Links an air piston to the crosshead above it. Heights are from the piston's seat face.
- Below: the piston has a 5 mm pilot, 5 mm deep, and an M3 screw coming up through it. The screw's hole joins the air chambers below and above the piston, so it must be shut. The seat is 9.9 mm across, less 0.3 mm chamfers at its rim and at the pilot's mouth. A magnet ring, 10 mm inside and 15 mm outside, lies round it, 0.1 mm lower.
- Above: the crosshead has a blind 6 mm pilot whose bottom is at 28.45 mm. A 2 mm cross pin passes 2.3 mm below that bottom.
- Between: a cylinder cover with a 6.2 mm bore and a 6 × 1.5 mm O-ring, fitted over the upper end before the crosshead. At full stroke its recess, 16 mm wide, leaves at least 2.9 mm above the seat.
- Force: 229 N pull, 251 N push; stroke 15.2 mm.
- The rod must be held still while the M3 screw is tightened.
- Yearly need: 800.

The sliding surface runs through an O-ring, so I turn the rod from 303 stainless and grind it to 5.97 mm. It needs no plating, and it does not disturb the magnet.

The collar is 12 mm wide and 2.5 mm high. It covers the piston's seat and overlaps the magnet, which therefore can rise by 0.1 mm at most. Under the cover's recess at least 0.4 mm stays free. Two flats 10 mm apart take a spanner during tightening.

The spigot is 4.97 mm in diameter and 4.7 mm long, 0.3 mm short of its pilot, so the collar seats first. Retaining compound round it shuts the screw's hole between the two air chambers. Its M3 thread is 7.5 mm deep.

The upper end bottoms in the crosshead, so the 251 N push passes end to end and not through the pin. The pull does go through the pin: at the cross hole about 16 mm² remain, 14 MPa. A taper of 0.8 mm at the tip and chamfers on both mouths of the cross hole let the O-ring slide on unhurt.

CAD program (build123d, mm):

```python
"""Piston rod. Origin: the face of the collar that seats on the piston."""

from math import radians, tan
from build123d import *

EDGE = 0.3  # broken edges and lead-ins
MOUTH, THREAD_MOUTH = 0.2, 0.1  # chamfers of reamed and tapped holes
DRILL_POINT = 140
PITCH = {2: 0.4, 3: 0.5, 4: 0.7, 5: 0.8, 6: 1.0}  # ISO metric coarse
RUN_OUT = 2  # pitches of core hole under a blind thread
RUNNING = 0.03  # play, taken off the shaft
BORE_FLOOR = 3
PIVOT_Z = 46.7
SUNK_M = 3
HEEL_Z = -8
CROSS_H = 6
CROSS_PILOT = 4.5  # depth of the crosshead's blind pilot: the rod bottoms in it
ROD_PIN_D = 2
ROD_PIN_END = 2.3
PAST_CENTRE = 0.25  # how far the linkage above passes its dead centre at the bottom of the stroke
CROSS_Z = PIVOT_Z + HEEL_Z - PAST_CENTRE
PISTON_RIM = 6.4
MAGNET_T = 2
MAGNET_ROOM = MAGNET_T + 0.1
PISTON_H = PISTON_RIM + MAGNET_ROOM
ROD_D = 6
SPIGOT_D = 5
SPIGOT_L = 4.7
COLLAR_D, COLLAR_H, COLLAR_AF = 12, 2.5, 10  # seats on 43 mm2 of the piston; its flats take a spanner
ROD_LEAD = 0.8  # taper that passes the rod seal
ROD_THREAD = 7.5
ROD_Z = BORE_FLOOR + PISTON_H
ROD_L = CROSS_Z - CROSS_H / 2 + CROSS_PILOT - ROD_Z
SIDES = (1, -1)


def on_face(normal, points):
    """Places of holes that enter a face with this outward normal."""
    return [Location(Plane(point, z_dir=normal)) for point in points]


DOWN = (Align.CENTER, Align.CENTER, Align.MAX)


def point_length(d):
    return d / 2 / tan(radians(DRILL_POINT / 2))


def drilled(d, depth):
    """A blind hole with the drill's point, at the current locations."""
    Cylinder(d / 2, depth, align=DOWN, mode=Mode.SUBTRACT)
    with Locations((0, 0, -depth)):
        Cone(0, d / 2, point_length(d), align=DOWN, mode=Mode.SUBTRACT)


def lead_in(d, lead):
    Cone(d / 2 - lead, d / 2 + lead, 2 * lead, align=DOWN, mode=Mode.SUBTRACT)


def chamfered(d, depth, lead=MOUTH):
    """A flat-bottomed or through hole with a lead-in at its mouth."""
    Cylinder(d / 2, depth, align=DOWN, mode=Mode.SUBTRACT)
    lead_in(d, lead)


def tapped(m, depth):
    """A blind thread, full over this depth under its mouth."""
    drilled(m - PITCH[m], THREAD_MOUTH + depth + RUN_OUT * PITCH[m])
    chamfered(m, THREAD_MOUTH + depth, THREAD_MOUTH)


with BuildPart() as rod:
    with BuildSketch():
        Circle(COLLAR_D / 2)
        Rectangle(COLLAR_D, COLLAR_AF, mode=Mode.INTERSECT)
    extrude(amount=COLLAR_H)
    r, spigot = (ROD_D - RUNNING) / 2, (SPIGOT_D - RUNNING) / 2
    with BuildSketch(Plane.XZ):
        Polygon((0, -SPIGOT_L), (spigot - EDGE, -SPIGOT_L), (spigot, EDGE - SPIGOT_L), (spigot, 0), (r, 0),
                (r, ROD_L - ROD_LEAD), (r - EDGE, ROD_L), (0, ROD_L), align=None)
    revolve(axis=Axis.Z)
    with Locations(on_face((0, 0, -1), [(0, 0, -SPIGOT_L)])):
        tapped(SUNK_M, ROD_THREAD)
    # Both mouths of the cross hole are chamfered, so that the rod seal passes them unhurt
    for j in SIDES:
        with Locations(on_face((0, j, 0), [(0, j * r, ROD_L - ROD_PIN_END)])):
            chamfered(ROD_PIN_D, ROD_D, EDGE)

result = rod.part
```
